This is the front half of a housing behind a servo motor; a separate cover closes it. Datum: the motor's flat rear face and the shaft axis; angles seen from behind, 0° to the right.

- Motor: 50.8 mm square, pilot 16 h7 × 2 mm, M3 threads on a 38.1 mm circle at 45°. An 8.9 mm lead seal comes through at 0°, radius 16.5, and a post at 190°, radius 17.8, 5.8 mm radially by 11.6 mm.
- Encoder: seat 4.8 mm behind the datum, flat over the M3 screws. 15.9 mm spigot; three M2 screws at 30°, 150°, 270° and a 2 mm peg at 330°, on a 20.9 mm circle.
- Receptacle: pointing up, seat 60.5 mm above the shaft, axis 18 mm behind the datum. Flange 36 mm square, M2.5 screws 28.6 mm apart, shell 23.8 mm. It arrives wired, with a 1 mm gasket, 29.6 mm across.
- Earth: M3 ring lug.

800 a year.

With this many fits and threads on three faces, I mill it from 6061-T6 bar.

The base is only 11.4 mm deep, so its seam lies in front of the receptacle's axis. The receptacle's hole is then open to the rear, and the leads of the wired connector slip in from that side. Two of its four screws land in this half.

The floor is 4.8 mm thick and the M3 holes are countersunk, which lets the encoder lie flat. The tower's roof is 10 mm thick: the M2.5 holes are drilled 8 mm deep and stay blind. A recess 0.8 mm deep squeezes the gasket by a fifth.

Walls are 2.4 mm, and 2.9 mm in the tower. The pocket's inside corners have radii of 6.5 mm for a stout cutter. A lip 1.1 mm wide and 1.5 mm high locates the cover and covers the seam.

The part in build123d (millimetres):

```python
"""Housing base."""

import math
from build123d import *

PITCH = {2: 0.4, 2.5: 0.45, 3: 0.5, 4: 0.7}
CLEAR = {2: 2.4, 2.5: 2.9, 3: 3.4}
LEAD_IN = 0.3
SIDE = 50.8
HALF = AXIS_Z = SIDE / 2
CORNER = 21.4  # corner screws, from the axis
PLATE_T = 5.6
MOUNT_PCD = 38.1  # four M3 screws into the motor's rear face
REAR_PILOT_D = 16
LEAD_R = 16.5
POST_R = 17.8
POST_ANGLE = -10
BASE_T = 11.4
EDGE_CHAMFER = 0.3
TOWER_HALF, TOWER_TOP, TOWER_R, SHOULDER_R, HOUSING_CORNER_R = 20.3, 60.5, 2.4, 4, 1
FLOOR_T = 4.8
ROOM_HALF, ROOM_FLAT, TOWER_ROOM_HALF, ROOM_TOP, ROOM_R, ROOM_KNEE_R = 23, 14, 17.4, 50.5, 6.5, 5
LIP_W = 1.1
LIP_H = 1.5
FLOOR_WINDOW, FLOOR_LEAD_D = (7, 12.8, 3.3), 9.5  # for the stator's post and for the grommet
CSK_D = 6.9
COVER_THREAD_L, COVER_DRILL_L = 6.5, 8.5
EARTH_AT = (10.7, 30.7)
SOCKET_X = -23.6
FLANGE_HOLES = 28.6
PANEL_HOLE_D = 24.6
FLANGE_THREAD_L, FLANGE_DRILL_L = 6.5, 8
RECESS_D = 32
RECESS_H = 0.8
ENC_PCD = 20.9
ENC_SCREWS = (30, 150, 270)
PEG_HOLE_D = 2.1
PEG_ANGLE = 330


def polar(r, degrees):
    return r * math.cos(math.radians(degrees)), r * math.sin(math.radians(degrees))


def turned(x, y, degrees):
    return tuple(a + b for a, b in zip(polar(x, degrees), polar(y, degrees + 90)))


def oblong(size, r=0, angle=0):
    """The corners of a rounded rectangle that lies across the ray at this angle, r from the axis."""
    width, length, corner_r = size
    return [(*turned(r + x * width / 2, y * length / 2, angle), corner_r) for x, y in ((1, -1), (1, 1), (-1, 1), (-1, -1))]


def from_behind(points):
    return [(-x, y) for x, y in points]


def mirrored(corners):
    """A right half, from the bottom up, closed by its mirror image."""
    return corners + [(-x, y, r) for x, y, r in reversed(corners)]


FRONT_CORNERS = [(CORNER, CORNER), (-CORNER, -CORNER)]
REAR_CORNERS = from_behind(FRONT_CORNERS)
MOUNT_HOLES = [polar(MOUNT_PCD / 2, a) for a in (45, 135, 225, 315)]
POST_ANGLE_BEHIND = 180 - POST_ANGLE
FLOOR_OPENING = oblong(FLOOR_WINDOW, POST_R, POST_ANGLE_BEHIND)
PEG_AT = polar(ENC_PCD / 2, PEG_ANGLE)
ENC_HOLES = [polar(ENC_PCD / 2, a) for a in ENC_SCREWS]
FLANGE_SCREWS = [(x * FLANGE_HOLES / 2, y * FLANGE_HOLES / 2) for x in (1, -1) for y in (1, -1)]
HOUSING_OUTLINE = mirrored([(HALF, -HALF, HOUSING_CORNER_R), (HALF, HALF, HOUSING_CORNER_R), (TOWER_HALF, HALF, SHOULDER_R), (TOWER_HALF, TOWER_TOP, TOWER_R)])
ROOM_OUTLINE = mirrored([(ROOM_FLAT, -ROOM_HALF, ROOM_R), (ROOM_HALF, -ROOM_FLAT, ROOM_R), (ROOM_HALF, ROOM_FLAT, ROOM_R),
                         (TOWER_ROOM_HALF, ROOM_FLAT + ROOM_HALF - TOWER_ROOM_HALF, ROOM_KNEE_R), (TOWER_ROOM_HALF, ROOM_TOP, ROOM_R)])
ALL_CORNERS = FRONT_CORNERS + REAR_CORNERS


def rounded(corners, grow=0):
    """The sketch of an outline with a radius at each corner."""
    with BuildSketch() as sketch:
        Polygon(*[corner[:2] for corner in corners], align=None)
        for radius in {corner[2] for corner in corners} - {0}:
            fillet([sketch.vertices().sort_by_distance((x, y, 0))[0] for x, y, r in corners if r == radius], radius)
        if grow:
            offset(amount=grow)
    return sketch.sketch


def rims(part, *places):
    """The circular edges at (diameter, z)."""
    circles = part.edges().filter_by(GeomType.CIRCLE)
    return [e for e in circles for d, z in places if abs(2 * e.radius - d) < 1e-4 and abs(e.arc_center.Z - z) < 1e-4]


def tapped(size, thread_l, drill_l):
    """A blind tapped hole at each current location."""
    CounterBoreHole((size - PITCH[size]) / 2, size / 2, thread_l, drill_l)


def tower_top(z):
    """The tower's top face, with its origin on the receptacle's axis."""
    return Plane((0, TOWER_TOP, z), (1, 0, 0), (0, 1, 0))


with BuildPart() as base:
    extrude(rounded(HOUSING_OUTLINE), BASE_T)
    chamfer(base.edges().group_by(Axis.Z)[0] + base.edges().group_by(Axis.Z)[-1], EDGE_CHAMFER)
    extrude(Plane.XY.offset(BASE_T) * rounded(ROOM_OUTLINE, LIP_W), LIP_H)
    extrude(Plane.XY.offset(FLOOR_T) * rounded(ROOM_OUTLINE), BASE_T, mode=Mode.SUBTRACT)
    with Locations(Plane.XY.offset(FLOOR_T)):
        Hole(REAR_PILOT_D / 2)
        with Locations(*MOUNT_HOLES):
            CounterSinkHole(CLEAR[3] / 2, CSK_D / 2, counter_sink_angle=90)
        with Locations(PEG_AT):
            Hole(PEG_HOLE_D / 2)
        with Locations(*ENC_HOLES):
            Hole(2 / 2)
        with Locations(EARTH_AT):
            Hole(3 / 2)
        with Locations((LEAD_R, 0)):
            Hole(FLOOR_LEAD_D / 2)
    chamfer(rims(base, *[(d, z) for d in (REAR_PILOT_D, FLOOR_LEAD_D) for z in (0, FLOOR_T)]), LEAD_IN)
    extrude(rounded(FLOOR_OPENING), FLOOR_T, mode=Mode.SUBTRACT)
    chamfer(base.edges(Select.LAST).filter_by(Plane.XY), LEAD_IN)
    with Locations(Plane.XY.offset(BASE_T)), Locations(*ALL_CORNERS):
        tapped(3, COVER_THREAD_L, COVER_DRILL_L)
    with Locations(tower_top(-PLATE_T - SOCKET_X)):
        CounterBoreHole(PANEL_HOLE_D / 2, RECESS_D / 2, RECESS_H, TOWER_TOP - ROOM_TOP + 1)
        with Locations(*[(x, y) for x, y in FLANGE_SCREWS if y > 0]):
            tapped(2.5, FLANGE_THREAD_L, FLANGE_DRILL_L)

result = base.part
```
